A suction holder on a robot's tooling hangs from a short round arm. One end of the arm joins a swivel clamp; the tooling grips the other.

- Tooling end: clamps for 25 mm round tube, which need at least 100 mm of plain length.
- Swivel end: the clamp has a round steel tang, 17.94 mm in diameter and 24 mm long, standing on a flat shoulder 21 mm wide. A 5 mm cross hole for a 24 mm long spring pin goes through the tang 15.5 mm from the shoulder.
- Load: 550 N across the arm, acting 60 mm outside the shoulder, together with 77 N·m of twist.
- Oily press shop; the arm rides on the robot, so mass counts.
- 300 a year.

The tooling fixes the outside at 25 mm, so only the bore and length are free. I start from aluminium 6061-T6 tube with a 17 mm bore. At 125 mm long, it sees at most 550 × 185 mm = 102 N·m at the far end. Over 1,206 mm³ that is 84 MPa, with 32 MPa from the twist, so steel would only add mass.

One end is bored to 18 mm for 25.5 mm, so the tang seats on its shoulder and not on the bore's floor. The outside tapers over 12 mm to 21 mm, to meet the shoulder flush, and leaves 112 mm of plain length.

The 5 mm cross hole lies beyond the taper, where the wall is a full 3.5 mm. The 24 mm pin reaches 3 mm into each wall, so the twist alone would press it there with 77 / 0.021 = 3.7 kN, or 245 MPa. That is high for this alloy, so the tang is bonded in as well. Turning and cross-drilling make it.

CAD program (CadQuery, mm):

```python
"""Arm tube."""

import cadquery as cq

EDGE = 0.5  # edge breaks and lead-ins
SPRING_PIN_D = 5
JAW_W = 21
ARM_D, ARM_CONE = 25, 12
ARM_L = 125
ARM_BORE = 17
TANG_D = 18
TANG_L = 24
ARM_PIN_AT = 15.5


def turned(points):
    """Revolves a half section (r, z) about Z."""
    return cq.Workplane("XZ").polyline(points).close().revolve(360, (0, 0), (0, 1))


r, seat, bore = ARM_D / 2, TANG_D / 2, ARM_BORE / 2
tube = turned([(seat + EDGE, 0), (JAW_W / 2, 0), (r, ARM_CONE), (r, ARM_L - EDGE), (r - EDGE, ARM_L), (bore, ARM_L),
               (bore, TANG_L + 2), (seat, TANG_L + 1.5), (seat, EDGE)])
pin_hole = cq.Workplane("YZ", origin=(0, 0, ARM_PIN_AT)).circle(SPRING_PIN_D / 2).extrude(ARM_D, both=True)

result = tube.cut(pin_hole)
```
